A toothed-belt pulley turns in a small housing and is driven from one side through a coupling. Design its shaft. All positions are from the pulley's middle.

- Pulley: 20 mm wide, bore 14 H7, with a keyway for a 5 × 5 mm key. An M4 set screw, at a right angle to the keyway, keeps it from wandering.
- Bearings: 12 mm bore, one on each side. Their inner rings lie from 20.55 to 26.55 mm and must be held both ways.
- Coupling: a clamping hub with 12 mm bore, from 36 to 47 mm on one side only.
- Peak torque 2.95 N m, in both directions, with frequent reversals.
- The shaft is pushed in sideways through the housing and the pulley. Bearings follow.
- Damp air with glue mist; the shaft is not painted.
- Three in each machine, 450 a year.

Frequent reversals would work a set screw loose, so a key carries the torque. At 7 mm radius it sees 2950 / 7 = 421 N, about 19 MPa on the 11 × 2 mm of its flank in the pulley.

The shaft is turned from stainless 303, which machines well and needs no coating, and its seats are ground. The middle is 13.98 mm thick and 41.1 mm long, so its ends form shoulders for the bearings. The journals are 12.01 mm for a light press fit. Outside each one, a 10 mm groove takes a retaining clip. The ends are 11.98 mm, so the bearings and hub slide on.

The keyseat is 16 mm long and 3 mm deep. Two opposite flats, 0.4 mm deep, receive the set screw whichever way round the shaft goes in.

The weakest section is the clip groove on the driven side: 16 × 2950 / (π × 10³) = 15 MPa in torsion. The shaft is 77 mm long.

The part in CadQuery (millimetres):

```python
"""Drive shaft."""

import cadquery as cq

LEAD_IN = 0.4
BLOCK_W = 50
SHAFT_D = 12
BEARING_W = 6
BEARING_FLANGE = 1.5
BEARING_Y = BLOCK_W / 2 + 0.05  # the shaft floats 0.1 between the flanges
SHAFT_SHOULDER = BEARING_Y + BEARING_FLANGE - BEARING_W
CLIP_Y, CLIP_D, CLIP_GROOVE = BEARING_Y + BEARING_FLANGE, 10, 1.3  # DIN 6799 10
SHAFT_SHORT, SHAFT_LONG, FLAT, FLAT_L = 30, 47, 0.4, 10  # every set screw bears on a flat
JOURNAL_D = SHAFT_D + 0.01
PULLEY_BORE, SLIP = 14, 0.02  # the shaft is g6 in the H7 bores of pulley and hubs
KEY_W = 5
KEY_L = 16
KEY_SEAT = 3

low = SHAFT_SHORT
high = SHAFT_LONG

seat = PULLEY_BORE / 2
pulley_seat = (
    cq.Workplane("XY")
    .cylinder(2 * SHAFT_SHOULDER, seat - SLIP / 2)
    .faces("|Z")
    .edges()
    .chamfer(LEAD_IN)
)
journal = cq.Workplane("XY").cylinder(2 * CLIP_Y, JOURNAL_D / 2)
shaft = (
    cq.Workplane("XY", origin=(0, 0, -low))
    .circle((SHAFT_D - SLIP) / 2)
    .extrude(low + high)
    .faces("|Z")
    .edges()
    .chamfer(LEAD_IN)
    .union(pulley_seat)
    .union(journal)
)

for z in (CLIP_Y, -CLIP_Y - CLIP_GROOVE):
    groove = (
        cq.Workplane("XY", origin=(0, 0, z))
        .circle(SHAFT_D)
        .circle(CLIP_D / 2)
        .extrude(CLIP_GROOVE)
    )
    shaft = shaft.cut(groove)

for side in (-1, 1):  # two flats, so that it goes in either way round
    flat = cq.Workplane("XY").box(FLAT, 2 * seat, FLAT_L).translate((side * (seat - FLAT / 2), 0, 0))
    shaft = shaft.cut(flat)

keyway = cq.Workplane("ZX", origin=(0, seat, 0)).slot2D(KEY_L, KEY_W).extrude(-KEY_SEAT)
shaft = shaft.cut(keyway)

result = shaft
```
